- Carries the thrust of a hand knob to a sliding wedge that locks a ball joint.
- Datum: the tip, in the locked position.
- Wedge: a flat, greased zinc face at the tip, square to the screw. It backs off by up to 1.3 mm.
- Housing: a tapped M4 × 0.7 hole through a zinc wall, from 2 to 6 mm behind the tip. The screw must also come right out.
- Knob: plastic, with a hub 9 mm across that begins 8.3 mm behind the tip and ends at 13.5 mm. It must not slip on the screw.
- Hand torque 0.25 N m, which gives about 440 N of thrust.
- Dry rooms, used daily. 200,000 a year.

Thrust and torque are modest: 440 N on the 8.8 mm² stress area of M4 is 50 MPa. Mild cold-heading steel, zinc plated, is enough, and heading with a rolled thread wastes no metal at this volume.

The tip is flat and 3 mm across, with a small chamfer to start the thread. On the wedge's flat face that gives 440 N / 7.1 mm² = 62 MPa, where a pointed or domed tip would dig into the zinc.

The thread runs 8 mm from the tip. It fills the wall when locked and ends before the knob's hub. The shank is 9.5 mm long and ends in a hexagon 6 mm across flats and 3 thick. The knob is moulded round this hexagon, whose flats carry the torque and whose underside keeps the knob from pulling off.

The model, in CadQuery:

```python
"""Lock screw."""

import math

import cadquery as cq

LOCK_D = 4
LOCK_POINT_R = 1.5
LOCK_L, LOCK_HEAD, LOCK_AF = 9.5, 3, 6

r = LOCK_D / 2
screw = (
    cq.Workplane("XY")
    .circle(r)
    .extrude(LOCK_L)
    .faces("<Z")
    .chamfer(r - LOCK_POINT_R)
)
head = (
    cq.Workplane("XY", origin=(0, 0, LOCK_L))
    .polygon(6, LOCK_AF / math.cos(math.pi / 6))
    .extrude(LOCK_HEAD)
)

result = screw.union(head)
```
